A satellite receiver with compass rides on top of an aircraft's tail boom and needs a cover that also holds it.

- Boom: carbon tube, 40 mm outside. Heights are from its axis, lengths from the receiver's middle.
- Receiver: 44 × 26 × 9 mm, 18 g, stuck in place with thin tape. It must see the whole sky through the cover.
- Its lead, 3 mm thick, comes up through a lined hole in the boom's top, 14 mm ahead of the middle, and needs room to bend under the receiver.
- The boom may not be drilled for this cover.
- Air flows along the boom at up to 20 m/s; rain and sun, 0 to 40 °C.
- People grip the boom when they carry the aircraft.
- Quantity: 60 a year.

The cover must let radio signals through, stand sunlight and hold by glue alone. ASA does the first two, and a saddle shape does the third.

The housing is 68 mm long and 32 mm wide, and its top is 37 mm above the boom's axis. Side walls and roof are 1.4 mm. The side walls give little area to glue, so the ends are solid blocks, 10 mm at the front and 7 mm at the rear, hollowed to the tube's radius plus 0.1 mm of glue. They also take a hand's grip.

The room inside is 51 × 29 mm. The receiver sticks to the roof, which leaves 6.6 mm between it and the boom for the lead to turn.

Both ends slope at the top for the airflow. It is printed lying on its roof, so the face that carries the receiver comes out flat; supports hold the flatter slope at the front.

CAD program (build123d, mm):

```python
"""Receiver housing."""

from build123d import *

GLUE = 0.1  # bond line
PRINT_WALL = 1.4
TUBE_D = 40
GPS_HOUSING = (68, 32, 37)


def block(xs, ys, zs, mode=Mode.ADD):
    """A box between two values on each axis."""
    with Locations((sum(xs) / 2, sum(ys) / 2, sum(zs) / 2)):
        Box(*(abs(b - a) for a, b in (xs, ys, zs)), mode=mode)


def along_y(y):
    """The plane square to the y axis at y, with the piece's x and z as its axes; extrude by a negative amount to go toward +y."""
    return Plane.XZ.offset(-y)


def outline(corners, plane=Plane.XY):
    """A sketch through corners (u, v) or (u, v, radius)."""
    with BuildSketch(plane) as sketch:
        Polygon(*[c[:2] for c in corners], align=None)
        if sketch.faces()[0].normal_at().Z < 0:
            Polygon(*[c[:2] for c in corners[::-1]], align=None, mode=Mode.REPLACE)
        for u, v, *radius in corners:
            if radius and radius[0]:
                fillet(sketch.vertices().sort_by_distance((u, v, 0))[0], radius[0])
    return sketch.sketch


def prism_y(corners, ys, mode=Mode.ADD):
    """corners are (x, z)."""
    extrude(outline(corners, along_y(ys[0])), ys[0] - ys[1], mode=mode)


def clear_of_boom(xs, play=GLUE):
    with Locations(Pos(sum(xs) / 2, 0, 0) * Rot(0, 90, 0)):
        Cylinder(TUBE_D / 2 + play, xs[1] - xs[0], mode=Mode.SUBTRACT)


length, width, top = GPS_HOUSING
with BuildPart() as housing:
    prism_y([(-length / 2, 13), (length / 2, 13), (length / 2, top - 5), (length / 2 - 5, top - 4), (length / 2 - 8, top), (5 - length / 2, top), (-length / 2, top - 9)], (-width / 2, width / 2))
    block((7 - length / 2, length / 2 - 10), (PRINT_WALL - width / 2, width / 2 - PRINT_WALL), (0, top - PRINT_WALL), Mode.SUBTRACT)
    clear_of_boom((-length, length))

result = housing.part
```
